The fixed half of an open outrunner motor needs a base that holds the stator and both shaft bearings on one axis and bolts to a flat seat; 12,000 are needed a year. Up from that seat, two bearings of 15 mm outside diameter and 5 mm width sit at 3 to 8 and 19.5 to 24.5 mm, the stator has an 18 mm bore with a 0.3 mm deep flat and rests at 9.5 mm, its coils hang down to 6.3 mm, and a turning ring of 45.4 mm bore begins at 5.5 mm. Four M4 screws on a 30 mm circle enter 5 mm from below, the motor's leads leave sideways midway between two of them, thrust of 47.6 N pulls the lower bearing upward, peak torque is 1.5 N m, and the air gap is only 0.3 mm.

A 0.3 mm air gap leaves little for runout, so both bearing seats and the stator's seat are turned in one chucking. Aluminium 7075 is light and takes the M4 threads.

A tube rises from the foot. Between the bearings its bore narrows to 13 mm, and the lower bearing pulls up against that shoulder. The seats are 0.014 mm under the bearings' 15 mm for a press fit. Round the upper bearing the tube's wall is about 1.5 mm, and 1.2 mm where a flat matches the stator's, all that an 18 mm stator bore allows.

The foot is 44 mm across and 5 mm high, so it stays 0.5 mm below the turning ring and 1.3 mm under the coils, and the screws thread through its full height. It is milled to four spokes 9 mm wide, one for each screw. This opens the motor to air and gives the leads a way out. A flat on the tube turns the stator so that its leads meet that gap. Seats and threads are masked when it is anodised.

The model, in CadQuery:

```python
"""Motor base."""

import cadquery as cq

MOTOR_PCD = 30
BASE_D, BASE_H, SPOKE_W, SPOKE_R, BASE_NECK = 44, 5, 9, 10, 20
STATOR_BORE = 18
STATOR_Z = 9.5
BEARING_D = 15
BEARING_W = 5
BEARINGS_Z = (3, 19.5)
SHOULDER_D = 13
TOWER_H = BEARINGS_Z[1] + BEARING_W
STATOR_FLAT = 0.3  # clocks the stator, so that its leads leave between two spokes
GLUE = 0.04
BEARING_PRESS = 0.014
LEAD_ANGLE = 135

MOTOR_SCREWS = [(MOTOR_PCD / 2, 0), (0, MOTOR_PCD / 2), (-MOTOR_PCD / 2, 0), (0, -MOTOR_PCD / 2)]
TOWER_D = STATOR_BORE - GLUE
SEAT_D = BEARING_D - BEARING_PRESS
BASE_OUTSIDE = [(BASE_D / 2, 0), (BASE_D / 2, BASE_H - 1.5), (BASE_D / 2 - 3, BASE_H), (BASE_NECK / 2, BASE_H), (BASE_NECK / 2, STATOR_Z),
                (TOWER_D / 2, STATOR_Z), (TOWER_D / 2, TOWER_H - 0.4), (TOWER_D / 2 - 0.4, TOWER_H)]
BASE_INSIDE = [(SEAT_D / 2 + 0.3, TOWER_H), (SEAT_D / 2, TOWER_H - 0.3), (SEAT_D / 2, BEARINGS_Z[1]), (SHOULDER_D / 2, BEARINGS_Z[1]),
               (SHOULDER_D / 2, BEARINGS_Z[0] + BEARING_W), (SEAT_D / 2, BEARINGS_Z[0] + BEARING_W), (SEAT_D / 2, 0.5), (SEAT_D / 2 + 0.5, 0)]

base = cq.Workplane("XZ").polyline(BASE_OUTSIDE + BASE_INSIDE).close().revolve(360, (0, 0, 0), (0, 1, 0))

window = (
    cq.Workplane("XY")
    .polyline([(SPOKE_W / 2, SPOKE_W / 2), (BASE_D, SPOKE_W / 2), (SPOKE_W / 2, BASE_D)])
    .close()
    .extrude(BASE_H)
    .edges("|Z")
    .edges("<(1,1,0)")
    .fillet(SPOKE_R)
)
for angle in (0, 90, 180, 270):
    base = base.cut(window.rotate((0, 0, 0), (0, 0, 1), angle))

base = base.cut(cq.Workplane("XY").pushPoints(MOTOR_SCREWS).circle(4 / 2).extrude(BASE_H))

flat = (
    cq.Workplane("XY")
    .box(1, TOWER_D, TOWER_H, centered=(False, True, False))
    .translate((TOWER_D / 2 - STATOR_FLAT, 0, STATOR_Z))
    .rotate((0, 0, 0), (0, 0, 1), LEAD_ANGLE)
)

result = base.cut(flat)
```
